- Carries an air regulator and the end of a cable chain beside a moving head.
- Datum: the lower of two M4 threads in the head plate's front; x to the right, z up. The other thread is at z 24. The plate ends at x -6.5.
- Chain end, behind: its face is level with the head plate's front. It has threaded M3 inserts, 3 deep, at x -57.5 and -37.5, z 47.
- Regulator, in front, 0.13 kg with its gauge, hand valve and fitting: M3 threads 6 deep at x -20.5 and -11.5, z -19. Its air fitting points backward at x -13.5, z -38, and is 11.5 across corners.
- A barrel clamp begins at x 11.5.
- A tool plate, 6 thick, lies on the head plate's front too. It begins at x 6.5 and reaches up to z -16.
- Speeds up to 300 mm/s.
- Yearly need: 150.

Chain end and head plate share one plane, so a flat plate joins them with no bend. I cut it by laser from 5052.

The thickness is 3 mm. The plate reaches 65 mm past the head plate's edge and has to carry the chain there without flapping. A stock M3 x 6 screw then also enters the chain's 3 mm inserts by their full depth, and an M3 x 8 goes 5 into the regulator.

The outline is stepped: a column 32 mm wide behind the regulator and over the head plate, and a wing 48 mm wide for the chain end. It stops 6 mm short of the barrel clamp and 1 mm short of the tool plate. A 12.5 mm hole lets the regulator's fitting through, so its tube runs behind the plate. The corners have 2 mm radii, since hands reach past them.

The part in OpenSCAD (millimetres):

```openscad
// Head bracket. Its back lies on z = 0, and y points up (the brief's z). The brief's datum, the lower M4 hole, is at x -28.5, y -92.

$fn = 96;

SIDES = [-1, 1];
CLEAR_M3 = 3.4;  // ISO 273 medium
CLEAR_M4 = 4.5;
CARRIAGE_AT = 50;
Z_MIDDLE = 552;
HEAD_AT = 28;
LINK = 32;
LINK_SCREW = 10;
Z_RUNS = [7, 3];
Z_BEND = 743;
Z_CHAIN_X = -26;
HEAD_Z = Z_MIDDLE + HEAD_AT;  // the slider's middle
Z_CHAIN_START = Z_BEND - Z_RUNS[0] * LINK;
SIDE_T = 3;
SIDE_R = 2;
SIDE_OUTLINE = [[-55, 436], [-23, 436], [-23, 522], [-52, 522], [-52, 550], [-100, 550], [-100, 486], [-55, 486]];
SIDE_SCREWS = [[-28.5, 488], [-28.5, 512]];
REGULATOR_AT = [-42, 459];
REGULATOR_INLET = -9;
REGULATOR_INLET_D = 12.5;
REGULATOR_SCREWS = [[-7, 10], [2, 10]];

z_chain_screws = [for (s = SIDES) [Z_CHAIN_X - CARRIAGE_AT + s * LINK_SCREW, Z_CHAIN_START + LINK / 2]];
regulator_screws = [for (p = REGULATOR_SCREWS) REGULATOR_AT + p];

module rounds(points, d) {
    for (p = points)
        translate(p) circle(d = d);
}

// Rounds the outer and the inner corners to r
module fillet(r) {
    offset(r = r) offset(r = -2 * r) offset(delta = r) children();
}

module bracket() {
    linear_extrude(SIDE_T)
        translate([0, -HEAD_Z])
            difference() {
                fillet(SIDE_R) polygon(SIDE_OUTLINE);
                rounds(SIDE_SCREWS, CLEAR_M4);
                rounds(concat(z_chain_screws, regulator_screws), CLEAR_M3);
                rounds([REGULATOR_AT + [0, REGULATOR_INLET]], REGULATOR_INLET_D);
            }
}

bracket();
```
